Each axis of a flying camera mount has a plastic gear on a 6 mm axle. A hub joins the two. Heights are from the outer face of a 3 mm bearing plate, toward the gear.

- Axle: 5.99 mm across, with a flat 2.4 mm from its centre that begins at 3.5 mm. It is solid up to 7.7 mm and drilled beyond.
- Ball bearing: its inner ring ends at 2.4 mm. The outer ring begins 9 mm across and must not be touched.
- Gear: bore 8.92 mm, from 7.5 to 13.5 mm.
- A screw in the axle's end pulls a washer or a plate against the hub at 16 mm. That force must reach the bearing's inner ring without loading the gear.
- Torque: 0.44 N m, both ways, without slip.
- Outdoors; 6,000 a year.

The clamping force needs a hard path from 16 mm down to the bearing, and plastic would creep. I turn the hub from 6061-T6 aluminium, 13.6 mm long, with a 6.02 mm bore.

Its nose is 8 mm across, so it presses on the inner ring and clears the outer one by 0.5 mm all round. At 3.5 mm it widens into a 12 mm collar, half a millimetre off the plate.

The collar holds an M2.5 set screw at 5.5 mm, where the axle is still solid. A screw 3 mm long bears on the flat and stays below the rim.

From 7.5 mm up the hub is 9 mm across, 0.08 over the gear's bore. This seat is knurled to carry the torque, and its last millimetre tapers to start the press. The gear stops against the collar.

CAD program (CadQuery, mm):

```python
"""Gear hub. Carries an axle's clamping force to the bearing's inner ring, past the gear; its set screw bears on the axle's flat."""

import cadquery as cq

THICK, THIN = 3, 2  # thicknesses of the camera mount's plates
YOKE_X = 72
CRADLE_X = 57
FACE_FROM = 7.5
BEARING_FLANGE = (11.2, 0.6)
HUB_FROM, HUB_TO = THICK - BEARING_FLANGE[1], YOKE_X + THICK - CRADLE_X - THIN
GEAR_SEAT = 9
HUB_BORE = 6.02
HUB_COLLAR = 12
COLLAR_FROM = THICK + 0.5
HUB_SCREW_AT = (COLLAR_FROM + FACE_FROM) / 2  # where the axle is solid
PIN_HEAD = (8, 1.5)


def lead_in(d, z, inward, size=0.3):
    """Profile points of a chamfer at a bore's mouth, from the mouth inward."""
    return [(d / 2 + size, z), (d / 2, z + inward * size)]


def turned(points):
    """A profile of (radius, z) revolved about z."""
    return cq.Workplane("XZ").polyline(points).close().revolve(360, (0, 0, 0), (0, 1, 0))


HUB_NOSE = [(PIN_HEAD[0] / 2 - 0.2, HUB_FROM), (PIN_HEAD[0] / 2, HUB_FROM + 0.2), (PIN_HEAD[0] / 2, COLLAR_FROM), (HUB_COLLAR / 2, COLLAR_FROM)]
HUB_SEAT = [(GEAR_SEAT / 2 - 0.2, HUB_TO), (GEAR_SEAT / 2, HUB_TO - 1), (GEAR_SEAT / 2, FACE_FROM), (HUB_COLLAR / 2, FACE_FROM)]

hub = turned([
    *lead_in(HUB_BORE, HUB_FROM, 1, 0.2)[::-1],
    *HUB_NOSE,
    *HUB_SEAT[::-1],
    *lead_in(HUB_BORE, HUB_TO, -1, 0.2),
])
screw_hole = cq.Workplane("YZ", origin=(0, 0, HUB_SCREW_AT)).circle(2.5 / 2).extrude(-HUB_COLLAR)

result = hub.cut(screw_hole)
```
